Each driven wheel of a sumo robot needs a core that joins a rubber tread to a gearmotor. The motors nearly fill the robot's width, so the wheel has to reach back over the gearbox. Datum: the wheel's inner end, on its axis, z outward.

- Wheel: 20 wide, 33 over the tread.
- Gearbox: 12 x 13 in section, from z 0 to 11, with a 4.2 mm boss to z 11.3.
- A fixed motor hook reaches in to z 1.7, at up to 9.7 from the axis.
- Shaft: 2.97 diameter, from z 11 to 19, with a flat 1.0 from the axis from z 12.
- Torque: 0.12 N m lasting, 0.38 N m peak, both ways.
- The tread must neither creep round nor walk off.
- Removable with a hex key.
- 2,000 a year.

Runout and a 3 H7 bore point to turning, and 6061-T6 cuts cleanly and holds a thread. The bore and rim are turned in one chucking.

A pocket 22 across and 11.5 deep covers the gearbox. It clears the hook by 1.3 mm and the boss by 0.2 mm, and leaves a 2.5 mm rim wall at a 27 mm outside diameter.

An M4 set screw at z 15 bears on the shaft's flat. At peak torque the flat's edge carries 0.38 / 0.0011 = 345 N. The tap drill runs 1.1 past the axis, so the thread is full down to the flat. A 4.2 mm hole from the rim lets the key in.

Two grooves, 3 wide and 0.8 deep, hold the tread sideways and leave 1.7 mm of wall under them. Six keyseats, 1.5 deep, carry its torque; they sit at z 15, over solid metal rather than the pocket's thin wall. Six shallow blind holes mark the outer face.

CAD program (FreeCAD, mm):

```python
"""Hub. Origin: the middle of the inner end; the set screw lies along x."""

from math import cos, radians, sin, sqrt, tan

import FreeCAD as App
import Part
from FreeCAD import Vector

WHEEL_W = 20
HUB_D, HUB_CHAMFER = 27, 0.3
HUB_BORE = 3  # H7, for the gearmotor's 3 mm D shaft
HUB_POCKET_D, HUB_POCKET_DEPTH, HUB_POCKET_R = 22, 11.5, 0.4  # covers the gearbox
FACE_HOLES, FACE_HOLE_D, FACE_HOLE_CIRCLE, FACE_HOLE_DEPTH, FACE_HOLE_CHAMFER = 6, 4, 15, 2.5, 0.2
GROOVE_W, GROOVE_DEPTH, GROOVE_ZS = 3, 0.8, (4, 9)  # hold the tyre along the axis
NOTCHES, NOTCH_D, NOTCH_W, NOTCH_DEPTH = 6, 8, 5, 1.5  # keyseats round the rim, which the tyre fills: they carry the torque
SET_SCREW_D = 4
SET_SCREW_Z = 15
TAP_DRILL_D, TAP_DRILL_PAST = 3.3, 1.1  # the tap runs to the axis and its drill this far past it, so the thread is full down to the shaft's flat
KEY_HOLE_D, KEY_HOLE_R = 4.2, 9  # the set screw's way through tread and hub, down to this radius
DRILL_POINT = 118
NOTCH_CIRCLE = HUB_D + NOTCH_D - 2 * NOTCH_DEPTH


def polar(radius, count, z):
    """Points on a circle round the z axis, the first half a step from x."""
    angles = [radians((i + 0.5) * 360 / count) for i in range(count)]
    return [Vector(radius * cos(a), radius * sin(a), z) for a in angles]


# Half section, from the pocket's floor round to its wall
r, bore_r, pocket_r, c = HUB_D / 2, HUB_BORE / 2, HUB_POCKET_D / 2, HUB_CHAMFER
outline = [
    (pocket_r - HUB_POCKET_R, HUB_POCKET_DEPTH),
    (bore_r + c, HUB_POCKET_DEPTH),
    (bore_r, HUB_POCKET_DEPTH + c),
    (bore_r, WHEEL_W - c),
    (bore_r + c, WHEEL_W),
    (r - c, WHEEL_W),
    (r, WHEEL_W - c),
]
for z in reversed(GROOVE_ZS):
    outline += [
        (r, z + GROOVE_W / 2),
        (r - GROOVE_DEPTH, z + GROOVE_W / 2),
        (r - GROOVE_DEPTH, z - GROOVE_W / 2),
        (r, z - GROOVE_W / 2),
    ]
outline += [
    (r, c),
    (r - c, 0),
    (pocket_r + c, 0),
    (pocket_r, c),
    (pocket_r, HUB_POCKET_DEPTH - HUB_POCKET_R),
]
points = [Vector(x, 0, z) for x, z in outline]
arc_mid = Vector(
    pocket_r - HUB_POCKET_R + HUB_POCKET_R / sqrt(2),
    0,
    HUB_POCKET_DEPTH - HUB_POCKET_R + HUB_POCKET_R / sqrt(2),
)
corner = Part.Arc(points[-1], arc_mid, points[0]).toShape()
section = Part.Face(Part.Wire(Part.makePolygon(points).Edges + [corner]))
hub = section.revolve(Vector(0, 0, 0), Vector(0, 0, 1), 360)

# Notches
hub = hub.cut([
    Part.makeCylinder(NOTCH_D / 2, NOTCH_W, p)
    for p in polar(NOTCH_CIRCLE / 2, NOTCHES, SET_SCREW_Z - NOTCH_W / 2)
])

# Face holes, with their countersinks and drill points
point_h = FACE_HOLE_D / 2 / tan(radians(DRILL_POINT / 2))
for p in polar(FACE_HOLE_CIRCLE / 2, FACE_HOLES, WHEEL_W - FACE_HOLE_DEPTH):
    hub = hub.cut([
        Part.makeCylinder(FACE_HOLE_D / 2, FACE_HOLE_DEPTH, p),
        Part.makeCone(
            FACE_HOLE_D / 2,
            FACE_HOLE_D / 2 + FACE_HOLE_CHAMFER,
            FACE_HOLE_CHAMFER,
            p + Vector(0, 0, FACE_HOLE_DEPTH - FACE_HOLE_CHAMFER),
        ),
        Part.makeCone(0, FACE_HOLE_D / 2, point_h, p - Vector(0, 0, point_h)),
    ])

# Set screw: key hole, thread and tap drill, each from its inner end out past the rim
for d, x in ((KEY_HOLE_D, KEY_HOLE_R), (SET_SCREW_D, 0), (TAP_DRILL_D, -TAP_DRILL_PAST)):
    hub = hub.cut(Part.makeCylinder(d / 2, HUB_D / 2 + 1 - x, Vector(x, 0, SET_SCREW_Z), Vector(1, 0, 0)))

result = hub
Part.show(result)
```
